On a guitar tuning machine, the button is pulled by a screw towards the end of the housing's neck. This washer sits between them and gives the button its smooth turning.
- Neck end: chrome plated, flat from a 4.0 mm bore out to 5.6 mm, with a rounded edge out to 6.4 mm. The washer should not visibly stand out beyond that.
- Other side: a hard steel washer, 6.1 mm across with a 4.2 mm bore.
- The shaft through it is 3.93 mm in diameter.
- Axial load: about 100 N in use, 140 N while the screw is being set.
- Slow turning both ways, lightly greased at assembly and never again; sweat and changes of humidity.
- It can be seen on the guitar.
- 600,000 a year.

A plastic face slides quietly on chrome even when the grease has thinned, so the washer is moulded in PA6, in grey.

The load bears on the flat part of the neck's end, from 4.2 to 5.6 mm, which is 10.8 mm². At 140 N that is 13 MPa, which the nylon can carry. Forcing the screw well beyond that would crush it.

PA6 takes up moisture and swells, but a loose ring grows all round, its bore included, so it does not tighten on the shaft. The 4.2 mm bore leaves 0.27 mm on the shaft's diameter, for moulding tolerances and free turning. The outside diameter of 6.2 mm covers the steel washer and, when centred, stays inside the neck's 6.4 mm. At 1.1 mm thick, the ring is about as thick as it is wide, an even section that moulds easily. The outer edges have a 0.2 mm radius. The parting line and gate are on the rim, clear of both sliding faces.

The part in CadQuery (millimetres):

```python
"""Glide washer."""

import cadquery as cq

ROOT_R = 0.2
GLIDE_D, GLIDE_BORE, GLIDE_T = 6.2, 4.2, 1.1

washer = (
    cq.Workplane("XY")
    .circle(GLIDE_D / 2)
    .extrude(GLIDE_T)
    .edges("%CIRCLE")
    .fillet(ROOT_R)
    .cut(cq.Workplane("XY").circle(GLIDE_BORE / 2).extrude(GLIDE_T))
)

result = washer
```
